- A robot thumb is bent by a push rod; this pin joins the rod's eye to the thumb's bracket.
- Rod eye: bronze, 4 mm wide, bore 2.53 mm. It turns on the pin through about 32° at each grasp.
- Bracket: a steel fork 12 mm wide over all, gap 4.3 mm, reamed 2.48 mm through both arms.
- On the side where the pin goes in lies a 1.21 mm plate with a 2.7 mm hole; the pin's outer end must cover that hole.
- The far end must not stand out of the bracket, because a flat lead is taped over it.
- Load across the pin: 615 N driven, 1,100 N in a rare overload.
- Dry rooms; the outer end is in sight. 1,000 a year.

Two arms hold the pin, so the overload shears it at two sections: 1,100 / (2 × 4.9) = 112 MPa on a 2.5 mm shank. Strength is no trouble there; wear against the bronze eye is what counts. Stainless 420, hardened to 46 HRC and ground, gives a hard smooth surface and doesn't rust where it shows.

The shank presses into the 2.48 mm bores and can't turn, so all movement happens in the greased bronze. Its length is 13 mm: 1.21 through the plate and 11.8 in the 12 mm fork, which leaves the far end 0.2 below the surface. A tapered tip starts it in the bore.

A head 5.2 across and 0.6 thick covers the plate's hole and stops the pin at the right depth. A small dome, 3 across, stands on it. Turned from bar, the pin needs no second piece to secure it.

The part in build123d (millimetres):

```python
"""Rod pin."""

import math
from functools import cache
from build123d import *

DOWEL = 2.5
ROD_PIN_HEAD, ROD_PIN_L = (5.2, 0.6, 3, 0.9), 13


def outline(corners):
    """A face through corners (u, v), or (u, v, radius) where they are rounded."""
    points = [Vector(c[0], c[1]) for c in corners]
    if sum(a.cross(b).Z for a, b in zip(points, points[1:] + points[:1])) < 0:
        return outline(corners[::-1])
    edges, ends = [], []
    for k, corner in enumerate(corners):
        p, before, after = points[k], points[k - 1], points[(k + 1) % len(points)]
        a, b = (before - p).normalized(), (after - p).normalized()
        half = math.acos(max(-1, min(1, a.dot(b)))) / 2
        if len(corner) < 3 or half > 1.56:
            ends.append((p, None, p))
            continue
        room = min((other - p).length * (0.5 if len(c) > 2 else 1) for other, c in ((before, corners[k - 1]), (after, corners[(k + 1) % len(points)])))
        leg = min(corner[2] / math.tan(half), room)
        radius = leg * math.tan(half)
        ends.append((p + a * leg, p + (a + b).normalized() * (radius / math.sin(half) - radius), p + b * leg))
    for (start, crown, end), following in zip(ends, ends[1:] + ends[:1]):
        if crown is not None:
            edges.append(Edge.make_three_point_arc(start, crown, end))
        if (following[0] - end).length > 1e-6:
            edges.append(Edge.make_line(end, following[0]))
    return Face(Wire(edges))


def side(corners, y=0):
    """An outline in x and z; it extrudes toward -y."""
    return Plane.XZ.offset(-y) * outline(corners)


def rod_pin_profile():
    head, head_t, dome, dome_t = ROD_PIN_HEAD
    r = DOWEL / 2
    return [(r - 0.2, -ROD_PIN_L), (r, 0.4 - ROD_PIN_L), (r, 0), (head / 2, 0), (head / 2, head_t), (dome / 2, head_t), (dome / 2, head_t + dome_t, dome_t - 0.2)]


@cache
def make_rod_pin():
    with BuildPart() as pin:
        revolve(side([(0, -ROD_PIN_L), *rod_pin_profile(), (0, rod_pin_profile()[-1][1])]), Axis.Z)
    return pin.part


result = make_rod_pin()
```
